The upright spindle of a laboratory stirrer turns the tool chuck, and lets tool shafts of up to 10 mm slide up through it. Heights are from the lower bearing's middle.
- Bearings: 17 × 35 × 10 mm at 0, 15 × 28 × 7 mm at +30.5. Both go on from above, with a loose spacer between.
- Seals: for a 20 mm shaft at −11 to −7, for 14 mm at +58 to +62.
- Belt pulley: 15 mm bore, from +34 to +55, with an M4 set screw at +51.25.
- Chuck: its top face at −19, with a 16.5 mm centring bore 5.5 mm deep, then an M16 × 1 thread. It is screwed on against a spanner.
- 0.4 N m, up to 2,200 rpm.
- A striking paddle pushes sideways with 83 N at −175.
- Vapour and drips pass through the bore.
- 3,000 yearly.

A 10.5 mm bore passes the 10 mm shafts and sets every diameter outside it. These step down from 20 mm at the lower seal to 14 mm at the top, so each bearing slides over the smaller seats above its own.

The belt always pulls the same way while the spindle turns, so loose inner rings would creep. Their seats are therefore 0.01 mm oversize and ground. The pulley's seat is 14.98 mm, for sliding on, with a flat for the set screw and a circlip groove above.

Below, a 16.48 mm register centres the chuck, since a thread has play. A 25 mm shoulder squares it and has 22 mm spanner flats. The relief between register and thread is the weakest section below the bearings: 83 N × 150 mm / 217 mm³ = 57 MPa.

Stainless 303 resists the vapour, cuts freely and is strong enough. The spindle is turned, milled for the flats, and ground on seats, seal lands and register.

The part in CadQuery (millimetres):

```python
"""Spindle."""

import cadquery as cq

LOWER, LOWER_Z, UPPER, UPPER_Z = (17, 35, 10, 22.8), -5, (15, 28, 7, 19.2), 27  # bore, outside, width, inner ring
TIGHT = 0.01
LOWER_TOP, UPPER_TOP = LOWER_Z + LOWER[2], UPPER_Z + UPPER[2]
SPINDLE_BORE, SPINDLE_TOP, SPINDLE_TOP_D, JOURNAL_D, JOURNAL_TOP = 10.5, 63.5, 14, 14.98, 57.2
LAND_D, NOSE_D, NOSE_L, NOSE_RELIEF_D, NOSE_RELIEF = 20, 16, 17, 14.5, 2  # nose M16 x 1
NOSE_Z, SHOULDER_D, SHOULDER_TOP, SPANNER = -19, 25, -13.5, 22  # the shoulder squares the chuck, backs its grip ring and takes a spanner
REGISTER_FIT_D = 16.48
REGISTER_L = 5
CLIP_D, CLIP_W, SHAFT_FLAT = 14.3, 1.1, 0.5
PULLEY_Z = 38.5
PULLEY_W = 9
PULLEY_TOP = 55
SET_SCREW_Z = (PULLEY_Z + PULLEY_W + PULLEY_TOP) / 2


def turned(profile):
    """A body of revolution about Z from (radius, z) corners."""
    return cq.Workplane("XZ").polyline(profile).close().revolve(360, (0, 0, 0), (0, 1, 0))


def ring(outside, bore, z0, z1):
    return cq.Workplane("XY", origin=(0, 0, z0)).circle(outside / 2).circle(bore / 2).extrude(z1 - z0)


def spindle_shank(stock=0):
    """From the top down to the shoulder, with so much stock on the seal lands and seats, which are ground."""
    top, journal, upper, lower, land = (d / 2 + stock for d in (SPINDLE_TOP_D, JOURNAL_D, UPPER[0] + TIGHT, LOWER[0] + TIGHT, LAND_D))
    return [(SPINDLE_TOP_D / 2 - 0.5, SPINDLE_TOP), (top, SPINDLE_TOP - 1.5 - 3 * stock), (top, JOURNAL_TOP), (journal, JOURNAL_TOP), (journal, UPPER_TOP + 1), (upper, UPPER_TOP),
            (upper, LOWER_TOP - 0.5), (lower, LOWER_TOP - 0.5), (lower, LOWER_Z), (LAND_D / 2 - 0.4, LOWER_Z), (land, LOWER_Z - 1.2 - 3 * stock), (land, SHOULDER_TOP), (SHOULDER_D / 2, SHOULDER_TOP)]


def spindle_nose(stock=0):
    """From the tip up to the shoulder, with so much stock on the register."""
    nose, register, tip = NOSE_D / 2, REGISTER_FIT_D / 2 + stock, NOSE_Z - NOSE_L
    return [(nose - 0.8, tip), (nose, tip + 0.8), (nose, NOSE_Z - REGISTER_L - NOSE_RELIEF), (register, NOSE_Z - REGISTER_L), (register, NOSE_Z), (SHOULDER_D / 2, NOSE_Z)]


spindle = (
    turned([(SPINDLE_BORE / 2, SPINDLE_TOP), (SPINDLE_BORE / 2, NOSE_Z - NOSE_L), *spindle_nose(), *spindle_shank()[::-1]])
    .cut(ring(LAND_D, NOSE_RELIEF_D, NOSE_Z - REGISTER_L - NOSE_RELIEF, NOSE_Z - REGISTER_L))
    .cut(ring(LAND_D, CLIP_D, PULLEY_TOP, PULLEY_TOP + CLIP_W))
    .cut(cq.Workplane("XY", origin=(JOURNAL_D / 2 - SHAFT_FLAT, 0, SET_SCREW_Z)).box(2, LAND_D, 5, centered=(False, True, True)))
    .intersect(cq.Workplane("XY").box(SPANNER, 2 * SHOULDER_D, 3 * SPINDLE_TOP))
)

result = spindle
```
